One end wall of a pump and control cabinet carries the main switch, a siren and a cooling fan.

- The cabinet is 314 mm high and 236 mm deep. Floor, back and roof are one folded sheet, whose front edges turn 25 mm up and down. This wall closes its end and is joined to it for good.
- The front cover's screw on this side is at mid-height, 14 mm in from the outer face, and needs a pressed-in M5 nut with a 6.4 mm shank.
- Positions from mid-depth (rear positive) and floor: switch -60 / 50 and siren -45 / 250, both standard 22 mm devices; fan 50 / 220.
- The fan is 92 mm square with an 88 mm bore and M4 screws 82.5 mm apart. It blows inward. Fingers must stay out.
- Indoor use; 100 a year.

A hundred a year of a flat wall with many openings suits laser cutting: the holes cost no tools. The sheet is 2 mm DC01, which folds well and is welded to the cabinet's shell.

The wall is 314 x 236 mm with one fold, a 25 mm flange along the front. The flange is 262 mm long, so it fits between the shell's 25 mm edges with 1 mm to spare at each end. It takes the cover's nut in a 6.4 mm hole at mid-height.

Switch and siren have 22.5 mm holes. The fan's guard is cut straight from the wall, which saves a bought grille: nine slots 5 mm wide, 9 mm apart, with lengths that follow the fan's circle. They keep fingers out and leave about 3,140 mm² open, half of the 88 mm bore. Four 4.5 mm holes take the fan's screws.

CAD program (CadQuery, mm):

```python
"""Isolator side. A side with holes for isolator (the main switch) and siren, and the fan's grille.

Drawn lying on its outer face, z = 0. X points up from mid-height, 157 mm above the floor's underside;
Y points to the rear from mid-depth, and Z into the cabinet.
"""

import math
import cadquery as cq

CAB_H = 314
CAB_D = 236
SKIN = 2
FOLD_R = 2
FLANGE = 25
COVER_EDGE = 14
PANEL_HOLE = 22.5
ISOLATOR_AT = (-60, 50)
SIREN_AT = (-45, 250)
FAN_AT = (50, 220)
FAN_BORE = 88
FAN_PITCH = 82.5
GRILLE_PITCH = 9
VENT = (60, 5)

SIDE_FLANGE_L = CAB_H - 2 * FLANGE - 2


def make_cabinet_side():
    web = CAB_D - SKIN - FOLD_R
    front = -CAB_D / 2
    bend = SKIN + FOLD_R
    strip = (
        cq.Workplane("YZ")
        .moveTo(front, FLANGE)
        .lineTo(front, bend)
        .tangentArcPoint((front + bend, 0), relative=False)
        .lineTo(CAB_D / 2, 0)
        .lineTo(CAB_D / 2, SKIN)
        .lineTo(front + bend, SKIN)
        .tangentArcPoint((front + SKIN, bend), relative=False)
        .lineTo(front + SKIN, FLANGE)
        .close()
        .extrude(SIDE_FLANGE_L / 2, both=True)
    )
    panel = (
        cq.Workplane("XY")
        .box(CAB_H, web, SKIN, centered=(True, True, False))
        .edges("|Z")
        .fillet(SKIN + FOLD_R)
        .translate((0, (CAB_D - web) / 2, 0))
    )
    cover_hole = cq.Workplane("XZ", origin=(0, front, COVER_EDGE)).circle(6.4 / 2).extrude(-SKIN)
    return strip.union(panel).cut(cover_hole)


panel_holes = (
    cq.Workplane("XY")
    .pushPoints([(z - CAB_H / 2, y) for y, z in (ISOLATOR_AT, SIREN_AT)])
    .circle(PANEL_HOLE / 2)
    .extrude(SKIN)
)

fan = cq.Workplane("XY", origin=(FAN_AT[1] - CAB_H / 2, FAN_AT[0], 0))
grille = fan.rarray(FAN_PITCH, FAN_PITCH, 2, 2).circle(4.5 / 2).extrude(SKIN)
for across in (k * GRILLE_PITCH for k in range(-4, 5)):
    length = round(2 * math.sqrt((FAN_BORE / 2 - 1) ** 2 - across ** 2))
    grille = grille.add(fan.moveTo(across, 0).slot2D(length, VENT[1], 90).extrude(SKIN))

part = make_cabinet_side().cut(panel_holes)
for opening in grille.vals():
    part = part.cut(cq.Workplane(obj=opening))

result = part
```
